On each side of a drone's camera, a fork's cheek holds either the tilt motor or the pin of a small ball bearing, and this part hides and protects what is there. Along the tilt axis from the camera's middle, the turning camera ends at 8 mm, the 14 mm motor fills 8 to 14.5 mm, and the cheek's outer face lies at 15.8 mm. The fork's arm, 7 mm wide, leaves toward the rear. On the motor side the camera's two flat leads, 2.4 mm wide, come in from the rear over the cheek's outer face and rise to about 17.3 mm, where they turn into the motor's hollow shaft. On the other side the pin, 3 mm thick, stands 0.7 mm out of the cheek. Two holes in the cheek, 4.2 mm above and below the axis, lead to M1.6 threads in the motor on one side and to 1.1 mm pilot holes on the other. Body and floor pass close by, so nothing may reach beyond 19.5 mm along the axis or 9 mm from it. It sees only handling and light knocks, at 0 to 38 °C; one design must fit both sides, 100,000 a year.

A light cover that people see and that carries no load suits black ABS, injection moulded and parted at its rim.

It is a drum about 17.2 mm across that ends at 19 mm, inside the space allowed. The wall is about 1.2 mm thick and leaves at least 0.3 mm round the motor. The rim starts at 8.5 mm, so the camera turns 0.5 mm away from it. A slot at least 7.4 mm wide at the rear lets the fork's arm out, and reaches 0.7 mm past the cheek's outer face to let the leads in.

Two bosses stand on the cheek at 15.8 mm, over its two holes. The 3.2 mm between them lets the leads pass, and leaves the pin 0.1 mm on each side. Counterbores of 3.4 mm take either the machine screws of the motor side or the thread-forming screws of the bearing side. On the motor side the same screws hold cap, cheek and motor together. The shape is symmetrical above and below the axis, so one mould serves both sides.

The part in FreeCAD (millimetres):

```python
"""Drum cap. It covers the tilt motor or the bearing; z runs outward along the tilt axis."""

import math

import FreeCAD as App
import Part
from FreeCAD import Vector

SIDES = (1, -1)
GIMBAL_MOTOR_L = 6.5
GIMBAL_HOLES = 8.4
YOKE_T = 1.3
CAMERA_HALF = 8
DRUM_D = 17.2
DRUM_END = 19
CHEEK_X = CAMERA_HALF + GIMBAL_MOTOR_L


def tan(angle):
    return math.tan(math.radians(angle))


def outline(x0, x1, y0, y1, z=0, grow=0):
    """A closed wire at height z, offset outward by grow."""
    x0, x1, y0, y1 = x0 - grow, x1 + grow, y0 - grow, y1 + grow
    return Part.makePolygon([Vector(x0, y0, z), Vector(x1, y0, z), Vector(x1, y1, z), Vector(x0, y1, z), Vector(x0, y0, z)])


def cone(start, end):
    """A round solid between two levels (height, diameter), the lower one first."""
    (z0, d0), (z1, d1) = start, end
    return Part.makeCone(d0 / 2, d1 / 2, z1 - z0, Vector(0, 0, z0))


def bosses(places, d, tip, root):
    """Round bosses, d across."""
    return [Part.makeCylinder(d / 2, root - tip, Vector(x, y, tip)) for x, y in places]


def bores(places, d, floor, mouth):
    """Round holes, d across."""
    return [Part.makeCylinder(d / 2, mouth - floor, Vector(x, y, floor)) for x, y in places]


GIMBAL_PAIR = [(0, side * GIMBAL_HOLES / 2) for side in SIDES]
YOKE_ARM = 3.5
DRUM_SEAT = CHEEK_X + YOKE_T


def drum_rooms():
    """The drum's hollow, and the slot for the yoke's arm."""
    mouth = CAMERA_HALF - 1
    roof = DRUM_END - 1.2
    hollow = cone((mouth, DRUM_D - 2.5 + 2 * (roof - mouth) * tan(0.7)), (roof, DRUM_D - 2.5))

    top = DRUM_SEAT + 0.7
    sides = (5, 11, -YOKE_ARM - 0.2, YOKE_ARM + 0.2)
    slot = Part.makeLoft([outline(*sides, z=mouth, grow=(top - mouth) * tan(3)), outline(*sides, z=top)], True, True)
    return [hollow, slot]


drum = cone((CAMERA_HALF + 0.5, DRUM_D + 0.1), (DRUM_END - 0.6, DRUM_D - 0.2))
drum = drum.fuse(cone((DRUM_END - 0.6, DRUM_D - 0.2), (DRUM_END, DRUM_D - 1.4)))
drum = drum.cut(drum_rooms())
drum = drum.fuse(bosses(GIMBAL_PAIR, 5.2, DRUM_SEAT, DRUM_END - 0.5)).removeSplitter()
drum = drum.cut(bores(GIMBAL_PAIR, 3.4, DRUM_SEAT + 1, DRUM_END + 1))
drum = drum.cut(bores(GIMBAL_PAIR, 1.9, DRUM_SEAT - 1, DRUM_END))

result = drum.removeSplitter()
Part.show(result)
```
